60,000 of these pinions a year drive the output gear of a small servo, which has 33 teeth of module 0.4, 20°, shifted −0.4, and lies 8.8 mm away; the reduction is 3 to 1. Heights are from the top of the gear cluster on which the pinion rests: the output gear's teeth lie from 0 to 3.5 mm, a brass drive wheel 2 mm thick must be carried from 3.85 mm up, and the cover comes at 6.05 mm. The pinion turns on a fixed, hardened 1.5 mm pin at up to 550 rpm in grease, with 59 N on its teeth at stall and about 28 N more from the wheel.

Eleven teeth give the 3 to 1 ratio. They would be undercut at standard depth, so they are shifted out by 0.4 module, to 5.52 mm across the tips.

Each tooth meets the 59 N three times per turn of the output, so the pinion is steel. 42CrMo4 is hobbed as sold, already tempered, which avoids distortion from later hardening.

The length is 5.85 mm, which leaves 0.2 mm of end play under the cover. Over the 2 mm that carry the wheel, the teeth are turned down to their pitch circle, 4.4 mm. The wheel is pressed on there, driven by the teeth, and rests on the step. The remaining 3.85 mm of full-height teeth cover all but about 0.3 mm of the output gear's face when the pinion floats up.

The bore is reamed to 1.52 mm and runs directly on the pin. At stall about 87 N over 1.5 x 5.25 mm, between the bore's chamfers, is 11 MPa, low enough for greased steel on steel.

CAD program (build123d, mm):

```python
"""Third pinion, drawn upside down: z = 0 is its upper end, where the wheel sits, and z = 5.85 rests on the gear cluster."""

import math
from build123d import *

LEAD_IN = 0.3
PRESSURE_ANGLE, SHIFT = 20, 0.4
COARSE_M = 0.4
LAST_PINION_TEETH = 11
TOOTH_BREAK = 0.1
STUB_BREAK = 0.15
THIRD_FACE = 2
THIRD_PINION_L = 5.85
PINION_BORE = 1.52


def polar(r, angle):
    return (r * math.cos(angle), r * math.sin(angle))


def tip_d(module, teeth, shift):
    return module * (teeth + 2 + 2 * shift)


def half_section(points):
    """Half of a turned piece's section, from (radius, height) corners."""
    with BuildSketch(Plane.XZ) as section:
        Polygon(*points, align=None)
    return section.sketch


def tooth_gaps(module, teeth, shift, backlash=0.0, deeper=0.0):
    """The gaps of an involute gear that has a tooth on +X: two flanks and a full root radius each."""
    pressure = math.radians(PRESSURE_ANGLE)
    pitch_r = module * teeth / 2
    base_r, root_r = pitch_r * math.cos(pressure), pitch_r - module * (1.25 - shift) - deeper
    out_r = tip_d(module, teeth, shift) / 2 + module / 20
    thickness = module * (math.pi / 2 + 2 * shift * math.tan(pressure)) - backlash

    def flank(r, side):
        roll = math.acos(min(1, base_r / r))
        tooth = thickness / (2 * pitch_r) + math.tan(pressure) - pressure - math.tan(roll) + roll
        return polar(r, side * (math.pi / teeth - tooth))

    radii = [base_r + (out_r - base_r) * (k / 4) ** 1.5 for k in range(5)]
    with BuildSketch() as gap:
        with BuildLine():
            for side in (-1, 1):
                Spline(*[flank(r, side) for r in radii])
            ThreePointArc(flank(base_r, -1), (root_r, 0), flank(base_r, 1))
            ThreePointArc(flank(out_r, -1), (out_r + module / 4, 0), flank(out_r, 1))
        make_face()
    with BuildSketch() as gaps:
        with PolarLocations(0, teeth, start_angle=180 / teeth):
            add(gap.sketch)
    return gaps.sketch


module = COARSE_M
teeth = LAST_PINION_TEETH
length = THIRD_PINION_L
stub_l = THIRD_FACE
bore = PINION_BORE
nose = TOOTH_BREAK

tip_r, stub_r, c = tip_d(module, teeth, SHIFT) / 2, module * teeth / 2, TOOTH_BREAK
foot = [(stub_r - STUB_BREAK, 0), (stub_r, STUB_BREAK), (stub_r, stub_l), (tip_r, stub_l)] if stub_l else [(tip_r - c, 0), (tip_r, c)]
with BuildPart() as gear:
    revolve(half_section([(bore / 2, LEAD_IN), (bore / 2 + LEAD_IN, 0), *foot, (tip_r, length - nose), (tip_r - nose, length),
                          (bore / 2 + LEAD_IN, length), (bore / 2, length - LEAD_IN)]), Axis.Z)
    extrude(tooth_gaps(module, teeth, SHIFT), length, mode=Mode.SUBTRACT)

result = gear.part
```
